Trolleys and shoes hit this panel first: it closes the front half of a robot's base and comes off for repair. Heights are from the floor. Above it, from 212 mm, stands a skirt with an outer radius of 312 mm there, struck about an upright axis 7 mm behind the robot's centre plane and flaring downward by about 8 degrees, in a curve of 2.7 m radius that steepens toward the floor. A similar rear half meets it at that plane. It surrounds a base plate of 312 mm radius, at 65 to 69 mm, to which it is screwed through blocks bonded inside. Five ultrasonic sensors look out at 95 mm, at 0, ±14 and ±28 degrees; their 16 mm sleeves snap into a wall of up to 3.2 mm. Sills of 8 mm pass beneath. Indoors, 100 a year.

A tough, shallow half ring at a hundred a year suits vacuum forming in ABS: it takes knocks without cracking easily, and the tool is only a plug. The finished wall is 2.8 mm, which stays inside the grip of the sensor sleeves.

The band continues the skirt's curve, from 312 mm radius at the top to 328 mm at the rim. Its lower edge at 62 mm hides the edge of the base plate and stays far above any sill. Since the curve's axis lies 7 mm behind the joint, each half is a little less than a half circle. Its ends open by just over a degree, so the shell releases from the plug.

Gaps of 0.4 mm to the skirt and to the other half let it come off alone. The five 16 mm holes are drilled square to the curved wall, so that each sleeve's rim seats evenly.

The model, in CadQuery:

```python
"""Front band."""

from math import atan2, degrees, sqrt
import cadquery as cq

BELL_WALL = 2.8
SEAM = 0.4  # between two shells
BELL = ((328, 62), (256, 505), (126, 895))
BELL_SINK = 7  # each half turns about an axis behind the seam, which gives the draft
RIM_Z = 62
BAND_Z = 212
SONAR_Z, SONAR_D, SONAR_ANGLES = 95, 16, (-28, -14, 0, 14, 28)


def bell_radius(z, depth=0):
    arc = cq.Edge.makeThreePointArc(*[cq.Vector(r, h, 0) for r, h in BELL])
    center = arc.arcCenter()
    return center.x + sqrt((arc.radius() - depth) ** 2 - (z - center.y) ** 2)


def bell_slope(z):
    return degrees(atan2(bell_radius(z - 1) - bell_radius(z + 1), 2))


def on_bell(angle, z, depth=0):
    """A plane on the front half of the bell: z points out of it, y up along it."""
    return cq.Plane(
        cq.Location((0, BELL_SINK, z))
        * cq.Location((0, 0, 0), (0, 0, 1), angle)
        * cq.Location((0, -bell_radius(z, depth), 0))
        * cq.Location((0, 0, 0), (1, 0, 0), 90 - bell_slope(z))
    )


def bell_body(z0, z1, depth=0):
    """The front half of the bell between two heights, depth inside its skin."""
    wires = []
    for z in (z0 + (z1 - z0) * k / 8 for k in range(9)):
        r = bell_radius(z, depth)
        right, front, left = (
            cq.Vector(r, BELL_SINK, z),
            cq.Vector(0, BELL_SINK - r, z),
            cq.Vector(-r, BELL_SINK, z),
        )
        arc = cq.Edge.makeThreePointArc(right, front, left)
        wires.append(cq.Wire.assembleEdges([arc, cq.Edge.makeLine(left, right)]))
    return cq.Workplane(obj=cq.Solid.makeLoft(wires))


def bell_shell(z0, z1, depth=0, wall=BELL_WALL):
    behind_seam = (
        cq.Workplane("XZ", origin=(0, -SEAM / 2, 0))
        .rect(2000, 2000)
        .extrude(-2 * BELL_SINK)
    )
    return (
        bell_body(z0, z1, depth)
        .cut(behind_seam)
        .cut(bell_body(z0 - 1, z1 + 1, depth + wall))
    )


def drill(body, planes, d, depth=8):
    """Holes square to a shell, reaching depth to either side of each plane."""
    for plane in planes:
        body = body.cut(cq.Workplane(plane).circle(d / 2).extrude(depth, both=True))
    return body


SONARS = [on_bell(a, SONAR_Z) for a in SONAR_ANGLES]

band = bell_shell(RIM_Z, BAND_Z - SEAM)
band = drill(band, SONARS, SONAR_D)

result = band
```
